People pull themselves up from a bed or toilet on a fixed upright steel tube, 38 mm in diameter. Design the hand surface that goes round it.

Heights are from the tube's lower end, which stands 6.5 mm above the floor. The tube is 1,320 mm long. A 50 mm washer lies on its top end, under a nut that is turned when the pole is tightened; the hand surface must not get caught under it. Hands need cover from at least 850 to 1,150 mm above the floor, and more is welcome, since people start from low seats and finish standing. It should measure 30 to 55 mm across.

Hands may be wet, and the surface must not soak up water. It must not slide or twist on the tube under a 450 N sideways pull or a downward load of 1,335 N. We need 20,000 a year.

Wet hands and comfort call for something soft that doesn't absorb water, so I use closed-cell nitrile foam.

The sleeve is 585 mm long. With its top 1.5 mm below the washer, it covers 740 to 1,325 mm above the floor, enough for a low first hold and a high last one. The gap keeps the foam from being pinched when the nut is tightened.

It is 48 mm across with a 37 mm bore, which gives 5.5 mm of foam. Stretched over the 38 mm tube it grows to about 49 mm, still inside the limit. The tight bore and adhesive hold it. Foam is too soft to spread a load along the sleeve, so the bond is loaded only under the hand. With the full 1,335 N on one hand, about 90 mm wide, the area is π × 38 × 90 = 10,700 mm² and the shear 0.12 MPa. Grip foam and its adhesive bear a few times that, provided that the adhesive covers the whole bore.

One plain section throughout means that it is simply cut to length from extruded foam tube, with no mould.

The model, in OpenSCAD:

```openscad
// Grip. Its lower end lies on z = 0, which is 733.5 mm above the tube's lower end.

$fn = 96;

grip_d = 48;
grip_l = 585;
grip_bore = 37;  // as extruded; it is stretched over the tube

linear_extrude(grip_l)
    difference() {
        circle(d = grip_d);
        circle(d = grip_bore);
    }
```
